The rear shell of a delivery robot's head closes it and holds the controls that staff use. Quantity 1,000 a year.

Datum: the steel frame's rear lip, midway between its M3 threads at x = ±45; y points rearward, z up.
- Front shell: seam up to 294 mm wide; bosses for 3.5 mm screws end at (±112, -90, -144) and (±128, -60, -30).
- Crown: rests above z = 22.
- Column: meets the head below in a 900 mm arc, lowest at x = 0, which passes through y = -125, z = -178 and rises 7° rearward.
- Emergency stop: fits a 22 mm panel hole, upright at y = 36, z = 17; its foot is 30 mm across, and it reaches 34 mm down. It takes 250 N from above.
- Brake release button: 22 mm hole, facing rearward at x = 78, z = -32, 2.5 mm high; it must not be pressed by accident.
- Two 40 mm loudspeakers: facing rearward at x = ±66, y = 10, z = -82, screws 27 mm to each side.

The screws that hold the shell go in from behind.

Like any large curved shell at this volume, it is moulded, here in PC-ABS for toughness under the blow. The wall is 2.5 mm, and the part is drawn rearward.

The stop button needs a level seat behind the crown, so a pod about 62 mm wide grows out of the shell. Its top is 3.6 mm thick for the 250 N, and leans 1° so that it releases from the mould. The pod is open toward the front, which lets the nut and leads in. The button's hole lies across the draw, so it is drilled after moulding.

The release button sits in a round well about 6 mm deep at its middle and 2.7 mm at its outer edge, where the shell curves away. Its 2.5 mm height stays just below the surface all round, so a passing arm doesn't press it.

Six tapered wells take the screws down to 2.5 mm floors on the bosses and the lip. Behind each loudspeaker's place are five grille slots, a ring that its rim lies against and two screw bosses, which place it. The lower edge leaves 0.6 mm to the column.

The part in CadQuery (millimetres):

```python
"""Head cover. With the stop button's pod, the release button's well and two speaker grilles.
The brief's datum lies at (0, -130, 1242) here; the axes point the same way."""

import math
import cadquery as cq

SIDES = (-1, 1)
UP = (0, 0, 1)
FORE = (0, -1, 0)
AFT = (0, 1, 0)
CLEARANCE = {3: 3.4, 4: 4.5, 5: 5.5, 6: 6.6, 8: 9}


def pairs(*spots):
    """Each spot on the left and on the right."""
    return [(side * x, *rest) for x, *rest in spots for side in SIDES]


WALL, HEAD_WALL, SEAM_GAP = 3, 2.5, 0.6
ROOT_R, RIB_ROOT_R = WALL / 2, 1  # in the inside corners between moulded walls, and at the roots of wells and rings
SEAT_T = 2.5  # the floor of a screw well
SEAM_DRAFT = 1.2  # degrees
CROWN_Z = 1264
HEAD = [(1055, 123, -202, -256, 3), (1075, 129, -200, -257, 3.2), (1095, 135, -196, -257, 3.8), (1120, 141, -190, -253, 4.4),
        (1160, 146, -180, -241, 4.6), (1200, 147, -171, -228, 4.6), (1240, 141, -163, -212, 4.4), (CROWN_Z, 130, -159, -199, 4)]
HEAD_BACK = (-138, -135, -126, -114, -102, -99, -105, -117)
HEAD_REAR = [(z, half, seam, back, 3) for (z, half, seam, _, _), back in zip(HEAD, HEAD_BACK)]
NECK_Y, NECK_Z, NECK_TILT, NECK_R = -255, 1064, 7, 900  # the seam under the head dips in the middle
PANEL_HOLE = 22.5  # for 22 mm push buttons, IEC 60947-5-1
FRAME_REAR = -130
COVER_SCREWS = pairs((112, -220, 1098), (128, -190, 1212))  # x, y where the bosses meet, z
NAPE_SCREWS = pairs((45, 1242))  # from the cover into the frame's lip
STOP_Z, STOP_Y, STOP_SEAT_T, STOP_LEAN, POD_R = 1259, -94, 3.6, 1, 3  # the stop button stands on a pod behind the crown
POD = [(z, half, -125, back, 2.6) for z, half, back in ((1168, 24, -106), (1195, 28, -84), (1222, 31, -72), (CROWN_Z, 31, -69))]
RELEASE_AT, RELEASE_WELL_D = (78, -109, 1210), 28  # the brakes' release button, sunk in the back of the head
SPEAKERS, SPEAKER_Y, SPEAKER_D, SPEAKER_EARS, GRILLE_Y = pairs((66, 1160)), -120, 40, 27, -99


def row_at(rows, z):
    """The row at height z, on a smooth curve through the given rows that never overshoots them."""
    rate = lambda i: [(b - a) / (rows[i + 1][0] - rows[i][0]) for a, b in zip(rows[i], rows[i + 1])]

    def slope(i):
        if i in (0, len(rows) - 1):
            return rate(min(i, len(rows) - 2))
        return [2 * p * q / (p + q) if p * q > 0 else 0 for p, q in zip(rate(i - 1), rate(i))]

    k = min(max(sum(row[0] <= z for row in rows) - 1, 0), len(rows) - 2)
    h = rows[k + 1][0] - rows[k][0]
    t = (z - rows[k][0]) / h
    if not 0 <= t <= 1:
        end = k + (t > 1)
        return [a + p * (z - rows[end][0]) for a, p in zip(rows[end], slope(end))]
    return [(1 + 2 * t) * (1 - t) ** 2 * a + t * (1 - t) ** 2 * h * p + t * t * (3 - 2 * t) * b + t * t * (t - 1) * h * q
            for a, b, p, q in zip(rows[k], rows[k + 1], slope(k), slope(k + 1))]


def rim_point(row, degrees, gap=0):
    """A point of a row's half outline, from the right seam (0) over the tip (90) to the left seam (180)."""
    z, half, seam, tip, n = row
    seam += math.copysign(gap, tip - seam)
    c, s = math.cos(math.radians(degrees)), math.sin(math.radians(degrees))
    r = (abs(c) ** n + abs(s) ** n) ** (-1 / n)
    return cq.Vector((half - math.tan(math.radians(SEAM_DRAFT)) * abs(tip - seam) * r * s) * r * c, seam + (tip - seam) * r * s, z)


def skin_point(rows, z, degrees, inset=0):
    """The same on the skin at height z, or on the face that lies inset under it."""
    at = lambda dz, turn: rim_point(row_at(rows, z + dz), degrees + turn, SEAM_GAP / 2)
    if not inset:
        return at(0, 0)
    normal = (at(0, 0.1) - at(0, -0.1)).cross(at(6, 0) - at(-6, 0)).normalized() * math.copysign(1, rows[0][3] - rows[0][2])
    return at(0, 0) - cq.Vector(normal.x, normal.y, 0) * (inset / (normal.x**2 + normal.y**2))


def skin_y(rows, x, z):
    _, half, seam, tip, n = row_at(rows, z)
    return seam + (tip - seam) * (1 - abs(x / half) ** n) ** (1 / n)


def half_outline(point):
    """A spline through point(degrees), from seam to seam."""
    step = 7.5
    ways = [(point(a + 0.05) - point(a - 0.05)) * (step / 0.1) for a in (0, 180)]
    return cq.Edge.makeSpline([point(k * step) for k in range(25)], tangents=ways, parameters=[float(k) for k in range(25)], scale=False)


def half_section(point, past=0):
    """A half outline, closed across its seams or past them."""
    edge = half_outline(point)
    a, b = edge.startPoint(), edge.endPoint()
    out = cq.Vector(0, math.copysign(past, a.y - edge.positionAt(0.5).y), 0)
    back = [b, b + out, a + out, a] if past else [b, a]
    return cq.Wire.assembleEdges([edge, *(cq.Edge.makeLine(p, q) for p, q in zip(back, back[1:]))])


def half_body(rows, low, high, inset=0, past=0, step=22):
    """The solid behind one half of the skin; with inset, the room inside its shell."""
    count = max(round((high - low) / step), 4)
    levels = [low + (high - low) * (k / count / 2 + (1 - math.cos(math.pi * k / count)) / 4) for k in range(count + 1)]  # closer at the rims
    return cq.Workplane(obj=cq.Solid.makeLoft([half_section(lambda a: skin_point(rows, z, a, inset), past) for z in levels]))


def cone(at, way, d, length, draft=0.75):
    """A boss or a core pin: d across at its end, growing along way."""
    return cq.Solid.makeCone(d / 2, d / 2 + length * math.tan(math.radians(draft)), length, cq.Vector(at), cq.Vector(way))


def pin(at, way, d, length):
    return cq.Solid.makeCylinder(d / 2, length, cq.Vector(at), cq.Vector(way))


def pilot(at, way, d, length):
    """The core pin for a thread-forming screw."""
    return cone(at, way, d, length, -0.5)


def group(solids):
    """Solids that stand clear of each other, as one tool."""
    return cq.Workplane(obj=cq.Compound.makeCompound(solids))


def new_edges(body, *parts):
    """The edges of body that none of its parts had: where their faces meet."""
    old = cq.Compound.makeCompound([edge for part in parts for edge in part.edges().vals()])
    return body.edges().filter(lambda e: old.distance(cq.Vertex.makeVertex(*e.positionAt(0.5).toTuple())) > 0.01)


def flared(origin, w, h, r, depth, flare):
    """A rounded rectangle at origin that looks forward and grows by flare all round over depth."""
    near, far = (
        cq.Sketch().rect(w + 2 * more, h + 2 * more).vertices().fillet(r + more).moved(cq.Location(cq.Vector(0, 0, z)))
        for z, more in ((0, 0), (depth, flare))
    )
    return cq.Workplane("XZ", origin=origin).placeSketch(near, far).loft(ruled=True)


def over_neck(gap=0):
    """All that lies above the seam between column and head."""
    seam = cq.Plane((0, NECK_Y, NECK_Z), UP, AFT).rotated((0, NECK_TILT, 0))
    return cq.Workplane(seam).workplane(offset=-150).center(NECK_R, 0).circle(NECK_R - gap).extrude(500)


COVER_SEATS = [(at, 4) for at in COVER_SCREWS] + [((x, FRAME_REAR, z), CLEARANCE[3]) for x, z in NAPE_SCREWS]  # where a well ends, and its hole
STOP = cq.Plane((0, STOP_Y, STOP_Z), (1, 0, 0), UP).rotated((-STOP_LEAN, 0, 0))


def stop_pod(depth=0):
    """Holds the stop button upright. With depth 1, the room inside it."""
    above = cq.Workplane(STOP).workplane(offset=-depth * STOP_SEAT_T).rect(200, 200).extrude(40)
    pod = half_body(POD, POD[0][0], POD[-1][0], depth * HEAD_WALL, 5 * depth, step=12).cut(above)
    return pod.faces(">Z").edges().sort(lambda e: e.Length())[-1].fillet(POD_R - depth * ROOT_R)


# The room inside the cover, less the speakers' rings and screw bosses
ears = [(x + side * SPEAKER_EARS, SPEAKER_Y, z) for x, z in SPEAKERS for side in SIDES]
room = half_body(HEAD_REAR, HEAD[0][0] - 2, CROWN_Z + 2, HEAD_WALL, 45, step=12)
for x, z in SPEAKERS:
    ring = cq.Workplane(obj=cone((x, SPEAKER_Y, z), AFT, SPEAKER_D - 1, 25, 1)).cut(
        cone((x, SPEAKER_Y + 26, z), FORE, SPEAKER_D - 5, 27, 1)
    )
    ringed = room.cut(ring)
    room = new_edges(ringed, room, ring).fillet(RIB_ROOT_R)
room = room.cut(group([cone(at, AFT, 6, 25) for at in ears]))

# The wells' outsides, which end within the wall
release_x, release_y, release_z = RELEASE_AT
wells = half_body(HEAD_REAR, HEAD[0][0], CROWN_Z, HEAD_WALL / 2, 45, step=12).intersect(
    group(
        [cone(at, AFT, 11.6, 100, 1) for at, _ in COVER_SEATS]
        + [cone((release_x, release_y - SEAT_T, release_z), AFT, RELEASE_WELL_D + 4, 40, 1)]
    )
)
release_well = cq.Workplane(obj=cone(RELEASE_AT, AFT, RELEASE_WELL_D, 40, 1)).edges("<Y").fillet(RIB_ROOT_R)

# The shell with its pod
head = half_body(HEAD_REAR, HEAD[0][0], CROWN_Z, step=12).intersect(over_neck(SEAM_GAP))
pod = stop_pod()
cover = new_edges(head.union(pod), head, pod).fillet(ROOT_R)
shell = cover.cut(room).cut(stop_pod(1))
cover = new_edges(shell.union(wells), shell, wells).fillet(RIB_ROOT_R)

# Wells and holes
cover = (
    cover.cut(group([cone((x, y + SEAT_T, z), AFT, 8, 100, 1) for (x, y, z), _ in COVER_SEATS]))
    .cut(release_well)
    .cut(group([pin(at, AFT, d, 4) for at, d in COVER_SEATS]))
    .cut(pin(RELEASE_AT, FORE, PANEL_HOLE, SEAT_T))
    .cut(group([pilot(at, AFT, 2.4, skin_y(HEAD_REAR, abs(at[0]) + 2, at[2]) - SPEAKER_Y - HEAD_WALL) for at in ears]))
)
for x, z in SPEAKERS:
    for dz, length in ((-10, 20), (-5, 28), (0, 30), (5, 28), (10, 20)):
        cover = cover.cut(flared((x, GRILLE_Y, z + dz), length, 2, 0.8, 16, 0.25))
cover = cover.cut(pin(STOP.origin + STOP.zDir, STOP.zDir * -1, PANEL_HOLE, STOP_SEAT_T + 2))

result = cover
```
